The last segment of a tendon-driven prosthetic finger: it presses on what the wearer holds, and the tendon ends in it. Datum: its pivot; x toward the tip, y toward the back.
- Joint: a fork 9.8 mm wide inside, a 2 mm pin, and a sleeve 3.74 mm across, 9 long, that turns with the tip. Bends 0 to 90°.
- Return spring on the sleeve: coil 5.3 mm across and 3.9 wide; one leg bears 8.3 mm ahead of the pivot.
- Tendon: 0.5 mm braid, up to 90 N, about 4 mm from the pivot, over a 2 mm steel pin.
- Tendon clamp: a knurled brass plug, 4 × 7 mm, with a cross hole 2.8 mm from its base and a screw at its top. The screw is tightened in the finished finger; the tendon is knotted beyond it.
- Rubber strip for grip, 7 × 1 mm.
- Length from the pivot: at most 42 mm.
- Side knock: 20 N at the tip.
- Four a hand, 160 a year.

Two jobs compete for the inside: the joint's spring at the rear and the tendon's clamp ahead of it. I give the spring a tunnel 4.2 mm wide up to x 12 and seat the brass plug at x 15.8, which leaves 1.8 mm of plastic for the tendon to pull against.

A slot in the back, 4.2 mm wide, lets the plug in and a key reach its screw later. A small pocket beyond the plug holds the knot.

The rear lugs are 2.4 mm thick with a radius of 3.9. For the side knock, 20 × 36.5 = 730 N mm over lugs 6.6 mm apart is 111 N each, on 2.4 × 4 mm: 12 MPa. The spring's leg bears on a printed 2 mm bar.

It is a PETG print made on its back, so the joint's running faces stand upright; pivot and plug seat are drilled and reamed. It is 36.5 mm long from the pivot and tapers toward its end. The rubber lies in a bed 0.6 mm deep along the pad and on the end face, so 0.4 mm stands proud to grip. On the curve between the two the bed is 0.2 to 0.8 mm deep, and up to 0.8 mm of the rubber stands proud.

CAD program (CadQuery, mm):

```python
"""Fingertip."""

import math
import cadquery as cq

PLAY = 0.25  # between printed faces that move
FIT = 0.1  # a side, between printed faces that are pushed together
LEAD = 0.3  # lead-in chamfers
FINGER_W = 14
FINGER_BACK = 5.5
FINGER_PAD = 9
BACK_BEVEL, PAD_BEVEL = 1.5, 3.5
FIRST_L = 25
TIP_L = 36.5
END_BEND = 90  # of the end joint; the pads on the two sides of a joint meet when it is fully bent
WEB_R, WEB_SWEEP = 9.5, 80  # webs close the notch between the pads
TIP_ROWS = ((-6, FINGER_BACK, FINGER_PAD, 7, BACK_BEVEL), (1, FINGER_BACK, FINGER_PAD, 7, BACK_BEVEL), (7, 6.5, 8.6, 7, 1.8),
            (30.5, 6.5, 7, 7, 2.6), (35, 4.2, 5.6, 6, 2), (TIP_L, 1.8, 3.4, 4.6, 1.2))  # x, back, pad, half width, bevel
TIP_SLOT, TIP_SLOT_W, TIP_SLOT_FLOOR = (6.5, 21), 4, -1
PIN_D = 2
TONGUE_W = 9
LUG_R = 3.9
BUSH = 3.8
TIP_PAD_X, TIP_PAD_R, TIP_PAD_END = 18, 4.5, 1.5  # a rubber strip lies along the tip and round its end
PAD_W, PAD_T, PAD_SUNK = 7, 1, 0.6
TUNNEL_W = 4.2
TUNNEL_ROOF = 4
TIP_TUNNEL_L = 12
TIP_FLOOR = -5.5
TENDON_HOLE = 1.6
GUIDE = (3, -4.5)
GUIDE_BOSS_R = 2.5
GUIDE_PLAY = 0.03
ANCHOR_X = 15.8
ANCHOR_Y = -5.3
ANCHOR_D = 4
ANCHOR_L = 7
KNOT_ROOM = 2.6
ANCHOR_CROSS_AT = 2.8
ANCHOR_PRESS = 0.03
LONG_PIN_STEP = FIRST_L / 3


def polar(radius, degrees):
    return radius * math.cos(math.radians(degrees)), radius * math.sin(math.radians(degrees))


def slab(x, y, z):
    """A block between two x, two y and two z."""
    return (
        cq.Workplane("XY")
        .box(x[1] - x[0], y[1] - y[0], z[1] - z[0])
        .translate((sum(x) / 2, sum(y) / 2, sum(z) / 2))
    )


def both(size):
    return -size / 2, size / 2


def finger_section(x, back, pad, half, bevel):
    corners = [(back, half - bevel), (back - bevel, half), (-pad + PAD_BEVEL * pad / FINGER_PAD, half), (-pad, half - PAD_BEVEL * half / 8)]
    corners += [(y, -z) for y, z in reversed(corners)]
    return cq.Wire.makePolygon([cq.Vector(x, y, z) for y, z in corners], close=True)


def cut_tongue(body):
    """Shapes a segment's rear end: a lug on each side of the spring, a shoulder on the back, and a slope on the pad's side."""
    slope = END_BEND / 2
    first, last = END_BEND - WEB_SWEEP - 90, slope + 5 - 90
    web_t = (TONGUE_W - TUNNEL_W) / 2
    web = (
        cq.Workplane("XY", origin=(0, 0, TUNNEL_W / 2))
        .lineTo(*polar(WEB_R, first))
        .threePointArc(polar(WEB_R, (first + last) / 2), polar(WEB_R, last))
        .close()
        .extrude(web_t)
        .union(cq.Workplane("XY", origin=(*GUIDE, TUNNEL_W / 2)).circle(GUIDE_BOSS_R).extrude(web_t))
    )
    waste = (
        cq.Workplane("XY")
        .polyline([(0, 0), (0, 12), (-12, 12), (-12, -20), (20 * math.tan(math.radians(slope)), -20)])
        .close()
        .extrude(FINGER_W / 2 + 1, both=True)
        .cut(cq.Workplane("XY").circle(LUG_R).extrude(FINGER_W / 2 + 1, both=True))
        .cut(web)
        .cut(web.mirror("XY"))
    )
    cheek_r = FINGER_BACK
    cheek = (
        cq.Workplane("XY", origin=(0, 0, TONGUE_W / 2))
        .circle(cheek_r + PLAY)
        .extrude(FINGER_W - TONGUE_W / 2)
        .union(slab((-8, cheek_r * 0.6), (-12, 12), (TONGUE_W / 2, FINGER_W)))
    )
    bush = cq.Workplane("XY").circle(BUSH / 2).extrude(TONGUE_W / 2, both=True)
    guide_pin = (
        cq.Workplane("XY", origin=(*GUIDE, FINGER_W / 2))
        .circle((PIN_D + GUIDE_PLAY) / 2)
        .extrude(-(FINGER_W + TONGUE_W) / 2)
    )
    return (
        body.cut(waste)
        .cut(cheek)
        .cut(cheek.mirror("XY"))
        .cut(bush)
        .cut(slab((-8, GUIDE[0] + GUIDE_BOSS_R), (-12, 0), both(TUNNEL_W)))  # the floor stays clear of the tendon
        .cut(guide_pin)  # from the little finger's side
    )


def tip_pad_bed(thickness, width):
    """A strip that runs along the tip's pad and curls up round its end."""
    (x0, _, pad0, _, _), (x1, _, pad1, _, _) = TIP_ROWS[2:4]
    slope = math.atan2(pad0 - pad1, x1 - x0)
    x = TIP_L - PAD_SUNK - TIP_PAD_R
    y = (x - x0) * math.tan(slope) - pad0 + (PAD_SUNK + TIP_PAD_R) / math.cos(slope)
    length, wrap = x - TIP_PAD_X, 90 - math.degrees(slope)
    outer_r = TIP_PAD_R + thickness
    end = polar(TIP_PAD_END, wrap)
    outer = polar(outer_r, wrap - 90)
    plane = cq.Plane(origin=(x, y, -width / 2), xDir=(math.cos(slope), math.sin(slope), 0), normal=(0, 0, 1))
    return (
        cq.Workplane(plane)
        .moveTo(-length, -TIP_PAD_R)
        .lineTo(0, -TIP_PAD_R)
        .threePointArc(polar(TIP_PAD_R, wrap / 2 - 90), polar(TIP_PAD_R, wrap - 90))
        .line(*end)
        .lineTo(outer[0] + end[0], outer[1] + end[1])
        .lineTo(*outer)
        .threePointArc(polar(outer_r, wrap / 2 - 90), (0, -outer_r))
        .lineTo(-length, -outer_r)
        .close()
        .extrude(width)
    )


part = cq.Workplane(obj=cq.Solid.makeLoft([finger_section(*row) for row in TIP_ROWS], True))
part = cut_tongue(part)
part = part.cut(slab((-8, TIP_TUNNEL_L), (TIP_FLOOR, TUNNEL_ROOF), both(TUNNEL_W)))

# reaches the anchor's screw
part = part.cut(
    cq.Workplane("XZ", origin=(sum(TIP_SLOT) / 2, TIP_SLOT_FLOOR, 0))
    .slot2D(TIP_SLOT[1] - TIP_SLOT[0], TIP_SLOT_W + 2 * FIT)
    .extrude(-10)
)

# the spring's leg bears on this bar
part = part.union(
    cq.Workplane("XY", origin=(LONG_PIN_STEP, 0, -TONGUE_W / 2)).circle(PIN_D / 2).extrude(TONGUE_W)
)

part = part.cut(
    cq.Workplane("XZ", origin=(ANCHOR_X, ANCHOR_Y, 0)).circle((ANCHOR_D - ANCHOR_PRESS) / 2).extrude(-ANCHOR_L)
)
tendon_y = ANCHOR_Y + ANCHOR_CROSS_AT
part = part.cut(
    cq.Workplane("YZ", origin=(TIP_TUNNEL_L - 1, tendon_y, 0))
    .circle(TENDON_HOLE / 2)
    .extrude(ANCHOR_X - TIP_TUNNEL_L + 1)
)
part = part.cut(
    cq.Workplane(
        obj=cq.Solid.makeCone(
            TENDON_HOLE / 2 + LEAD, TENDON_HOLE / 2, LEAD, cq.Vector(TIP_TUNNEL_L, tendon_y, 0), cq.Vector(1, 0, 0)
        )
    )
)

# the tendon's end is knotted here
part = part.cut(
    slab((ANCHOR_X, ANCHOR_X + ANCHOR_D / 2 + KNOT_ROOM), (tendon_y - KNOT_ROOM / 2, 0), both(KNOT_ROOM))
)

part = part.cut(tip_pad_bed(2 * PAD_T, PAD_W + 2 * FIT))  # the pad's bed

result = part
```
